This rail carries the level loading end of a belt conveyor on one side. Measure s from the tail pulley's axis, x from the belt's middle, depth from the frame's top.

- Knee plate: bears on x = 300; two M10 at s = 1,703, depths 20 and 115.
- Next section: starts at s = 1,765. Take-up: its fixed lug ends at s = 318; its rod passes outside x = 308.
- Bed: 528 wide, dropped in from above.
- Tail channel: welded inside, outer face x = 297, depths 3 to 131, ends at s = 460.
- Guards on top: M8 at s = 420 to 1,520, every 275.
- Underside, depth 135: M8 at s = 500, 580, 702.5, 1,002.5, 1,302.5, 1,425, 1,505, 1,580, 1,735.
- All M8 at x = 280, with nuts 22.5 across.
- Return wheel's nut: 15 mm hole at s = 1,275, depth 75.

Loads: 220 N of goods between stands 925 apart, 1,200 N endwise. Dry hall, 60 a year.

Many bolt positions on three faces, light loads and 60 a year suit S235 sheet, laser-cut with all its holes and folded. I make a channel 135 high from 3 mm, flanges inward, so the outside stays flat for the knee plate.

The flanges are 34 wide. Their tips lie at x = 266, 2 mm clear of the bed's edge, and a 22.5 nut centred on x = 280 still has 2.75 of flange beyond it. Between the flanges there is 129, which takes the 128 tail channel.

The rail runs from s = 385 to 1,755. That gives 75 of overlap for welding the tail channel and stays 10 short of the next section.

Strength is no issue: 220 N in the middle of 925 makes 51 N m, about 2.4 N/mm² in this section. The height follows from the knee plate, the nested channel and the stands, not from bending.

CAD program (build123d, mm):

```python
"""Near infeed rail."""

from build123d import *

NEAR, FAR = -1, 1
INFEED_L = 1765
HALF_W = 300  # to the outside of the webs
RAIL_H = 135
RAIL_T = 3
RAIL_FLANGE = 34
FLANGE_BOLT_X = 280
INFEED_SPAN = (385, INFEED_L - 10)
INFEED_GUARD_BOLTS = [145 + 275 * k for k in range(6)]
TRAY_NOTCH = 140  # a tray closes the underside; its rims stop half of this from each stand's middle
INFEED_TRAY_BOLTS = [-300, 0, 300]  # from midway between the short stands
KNEE_GUARD_BOLTS = (-185, -30)
LOWER_BOLTS = [(s, n) for s in (-62, 18, 110) for n in (-20, -115)]
INFEED_WHEELS = [(1275, -75)]  # s, and height from the frame's top; 890 from that tray's open end at s = 385, beyond an arm's reach, and high enough to keep the cleats of the sagging return belt off the tray
INFEED_STANDS = (540, 1465)
BRACKET_BOLTS = 80
STATION_S = 620
STATION_N = -47
SHELF_BOLTS = [(-22, -32), (22, -32)]
CLIP_N = -55
INFEED_CLIPS = [(790 + 280 * k, CLIP_N) for k in range(4)]
CLEAR = {4: 4.5, 5: 5.5, 6: 6.6, 8: 9, 10: 11, 12: 13.5}
PILOT_HOLE = 15
STATION_BOLTS = [(STATION_S + s, STATION_N + n) for s, n in SHELF_BOLTS]
INFEED_TRAY = (INFEED_STANDS[0] + TRAY_NOTCH / 2, INFEED_STANDS[1] - TRAY_NOTCH / 2)


def folded(plane, points, t, r=None):
    """Section of folded sheet that lies left of the points; the inside radius is r, or else one thickness."""
    line, r = [Vector(p) for p in points], r or t
    lefts = [Vector(a.Y - b.Y, b.X - a.X).normalized() for a, b in zip(line, line[1:])]
    back = [p + (a + b) * (t / (1 + a.dot(b))) for p, a, b in zip(line, lefts[:1] + lefts, lefts + lefts[-1:])]
    with BuildSketch(plane) as section:
        Polygon(*[(p.X, p.Y) for p in line + back[::-1]], align=None)
        for k in range(1, len(line) - 1):
            inside, outside = (back[k], line[k]) if lefts[k - 1].cross(lefts[k]).Z > 0 else (line[k], back[k])
            fillet(section.vertices().sort_by_distance(inside)[0], r)
            fillet(section.vertices().sort_by_distance(outside)[0], r + t)
    return section.sketch


def across(s):
    """The cross-section at s; its normal points to the tail."""
    return Plane.XZ.offset(-s)


def circles(plane, d, points):
    with BuildSketch(plane) as holes:
        with Locations(*points):
            Circle(d / 2)
    return holes.sketch


def bracket_bolts(stands):
    return [s + k * BRACKET_BOLTS / 2 for s in stands for k in (-1, 1)]


INFEED_TRAY_HOLES = [sum(INFEED_TRAY) / 2 + s for s in INFEED_TRAY_BOLTS]
INFEED_BOTTOM_HOLES = bracket_bolts(INFEED_STANDS) + INFEED_TRAY_HOLES + [INFEED_L + s for s in KNEE_GUARD_BOLTS]


def rail(side, span, top_holes, bottom_holes, web_holes, inset=0, height=RAIL_H, wheels=(), clips=(), r=RAIL_T):
    """Channel with its flanges inward. The origin lies on the outer top edge of the section's rails, at s = 0."""
    web, tip, bolt_x = -side * inset, -side * RAIL_FLANGE, side * (FLANGE_BOLT_X - HALF_W)
    outline = [(tip, -inset), (web, -inset), (web, -inset - height), (tip, -inset - height)]
    with BuildPart() as channel:
        extrude(folded(across(span[1]), outline[::-side], RAIL_T, r), amount=span[1] - span[0])
        for n, holes in ((-inset, top_holes), (-inset - height, bottom_holes)):
            if holes:
                extrude(circles(Plane.XY.offset(n), CLEAR[8], [(bolt_x, s) for s in holes]), amount=RAIL_T, both=True, mode=Mode.SUBTRACT)
        for d, holes in ((CLEAR[10], web_holes), (PILOT_HOLE, wheels), (4, clips if side == FAR else ())):
            if holes:
                extrude(circles(Plane.YZ, d, holes), amount=RAIL_T, both=True, mode=Mode.SUBTRACT)
    return channel.part


side = NEAR

holes = [(INFEED_L + s, n) for s, n in LOWER_BOLTS if s < 0]
with BuildPart() as infeed:
    add(rail(side, INFEED_SPAN, INFEED_GUARD_BOLTS[1:], INFEED_BOTTOM_HOLES, holes, wheels=INFEED_WHEELS, clips=INFEED_CLIPS))
    if side == FAR:
        extrude(circles(Plane.YZ, CLEAR[8], STATION_BOLTS), amount=RAIL_T, both=True, mode=Mode.SUBTRACT)

result = infeed.part
```
